- One sheet of the 82 mm iron stack in a twelve-coil, eight-pole servo motor.
- Inside it turns a magnet rotor, 105.5 across, at up to 2,500 rpm (167 Hz in the iron).
- Around it sits an aluminium frame bored 164.00, which alone must hold the stack against 50.1 N m with the metal at 106 °C. Aluminium outgrows steel here by 0.0019 mm a kelvin.
- Each tooth carries 78 turns of 1 mm wire, laid by a needle that needs a 3 mm lane from the bore.
- The sheets must become one rigid stack before winding, with nothing standing proud of the rim.
- 1.97 million sheets a year.

Nearly two million sheets a year call for a progressive die. I take 0.5 mm M400-50A; at 167 Hz thinner sheet would save little loss and take many more strokes.

The rim is 164.24. The frame then grips by 0.24 when cold and by about 0.08 at 106 °C. The bore of 107 leaves an air gap of 0.75. Bore and rim are cut in one station so that they run true to each other.

Teeth are 14 wide. With three teeth to two poles, the flux in the yoke peaks at about 1/√3, or 0.58, of a tooth's, so it would need 8.1 to run no denser than the teeth. It has 7.6 at its thinnest, behind the slot's middle, and runs 7% denser there. I accept that: the rated 16.7 N m at 17 A, with four coils in parallel to a phase, means that the magnets send about 1.5 mWb through a tooth, which makes 1.4 T in the teeth and 1.5 T in the yoke, and M400-50A carries that. The slots open 3.5 to the bore for the needle, and their corners are rounded 0.8.

Six half-round grooves, 4 across, take the weld seams below the rim. They lie behind every second tooth, where the yoke is thickest.

The model, in FreeCAD:

```python
"""Stator lamination."""

import math
import FreeCAD as App
import Part
from FreeCAD import Vector

STATOR_SEAT = 164
TEETH = 12
LAMINATION_T = 0.5
TOOTH_ANGLE = 360 / TEETH
STATOR_SHRINK = 0.24
STATOR_OD, STATOR_BORE = STATOR_SEAT + STATOR_SHRINK, 107
TOOTH_W, SHOE_AT, YOKE_AT, SLOT_OPENING, SLOT_R = 14, 55.5, 72, 3.5, 0.8
WELDS, WELD_GROOVE_D = 6, 4  # behind every second tooth; the shrinking fixture clocks the stack by one


def polar(radius, angle):
    return radius * math.cos(math.radians(angle)), radius * math.sin(math.radians(angle))


def pattern(shape, count, start):
    return [shape.rotated(Vector(0, 0, 0), Vector(0, 0, 1), start + 360 * k / count) for k in range(count)]


def lean(height, angle):
    return height * math.tan(math.radians(angle))


def in_slot(points):
    """Points (along, beside) a tooth, and their mirror images at the next tooth, about a slot that lies along +x."""
    c, s = polar(1, TOOTH_ANGLE / 2)
    half = [(u * c + v * s, v * c - u * s) for u, v in points]
    return half + [(x, -y) for x, y in reversed(half) if abs(y) > 1e-6]


def slot_shape():
    """A winding slot with its opening toward the bore."""
    tip = lean(SHOE_AT, TOOTH_ANGLE / 2) - SLOT_OPENING / 2 / math.cos(math.radians(TOOTH_ANGLE / 2))
    wall = in_slot([(SHOE_AT, tip), (SHOE_AT, TOOTH_W / 2), (YOKE_AT, TOOTH_W / 2), (YOKE_AT, lean(YOKE_AT, TOOTH_ANGLE / 2))])
    mouth = STATOR_BORE / 2 - 2
    points = [(mouth, -SLOT_OPENING / 2), *wall, (mouth, SLOT_OPENING / 2)]
    corners = [Vector(x, y, 0) for x, y in points]
    slot = Part.Face(Part.makePolygon(corners + corners[:1])).extrude(Vector(0, 0, LAMINATION_T))
    upright = [e for e in slot.Edges if e.BoundBox.ZLength > LAMINATION_T / 2]
    return slot.makeFillet(SLOT_R, upright)


blank = Part.makeCylinder(STATOR_OD / 2, LAMINATION_T)
# the seams of the round cutters lie in a slot and outside the rim, so that they leave no edges
bore = Part.makeCylinder(STATOR_BORE / 2, LAMINATION_T).rotated(Vector(0, 0, 0), Vector(0, 0, 1), TOOTH_ANGLE / 2)
slots = pattern(slot_shape(), TEETH, TOOTH_ANGLE / 2)
weld_grooves = pattern(Part.makeCylinder(WELD_GROOVE_D / 2, LAMINATION_T, Vector(STATOR_SEAT / 2, 0, 0)), WELDS, 0)

result = blank.cut([bore] + slots + weld_grooves)
Part.show(result)
```
